Each drive wheel of a 50 kg floor sweeper is pushed down by a coil spring. This part holds the spring's upper end on a steel wheel plate.

Datum: the spring's axis at its upper end, z up.

- Spring: 24 mm outside, 19.6 mm inside, upright, pushing up with at most 90 N. It must not slip sideways as the lower end swings through 12°.
- Wheel plate: vertical face 5.5 mm inboard of the spring's axis, with two M5 threads 16 mm either side of the axis and 10 mm above the datum. The plate is cut away below, around the coils.
- Dusty floor, occasional damp.
- 600 a year.

The spring needs a face to push on and something inside its coils. One flat piece of 7.94 mm aluminium plate gives both, so no cup has to be turned. It is laser cut, tumbled and powder coated against damp.

The body is 52 × 20 mm, and its lower edge takes the end coil. From that edge a tongue reaches 10 mm down into the spring. It is 15 mm wide at the root and tapers to about 11 mm, so the coil finds its way on. The plate lies against the wheel plate, which puts the tongue slightly off the spring's axis. Its inboard corners still clear the 19.6 mm bore by 0.5 mm.

Two 6 mm holes give the M5 screws play to settle. Each screw takes about 45 N in shear.

The part in CadQuery (millimetres):

```python
"""Spring seat. The brief's datum lies at x = 35, y = 5.5, z = 150; the face at y = 0 goes against the wheel plate."""

import math

import cadquery as cq

ALU_PLATE = 7.94
SIDES = (1, -1)  # the two ways along x
SPRING_X = 35
SPRING_Z = 102
SPRING_L = 48
SPRING_TOP = SPRING_Z + SPRING_L
SEAT_SCREWS = [(SPRING_X + s * 16, SPRING_TOP + 10) for s in SIDES]


def spring_tongue(way):
    """Stands in the spring's end coils, upward (1) or downward (-1)."""
    root = 15 / 2
    tip = root - 10 / math.tan(math.radians(78))
    return [(-root, 0), (root, 0), (tip, way * 10), (-tip, way * 10)]


plate = (
    cq.Workplane("XZ")
    .center(SPRING_X, SPRING_TOP + 20 / 2)
    .rect(52, 20)
    .extrude(-ALU_PLATE)
    .edges("|Y")
    .fillet(4)
)
tongue = (
    cq.Workplane("XZ")
    .center(SPRING_X, SPRING_TOP)
    .polyline(spring_tongue(-1))
    .close()
    .extrude(-ALU_PLATE)
)
screws = cq.Workplane("XZ").pushPoints(SEAT_SCREWS).circle(3).extrude(-ALU_PLATE)

result = plate.union(tongue).cut(screws)
```
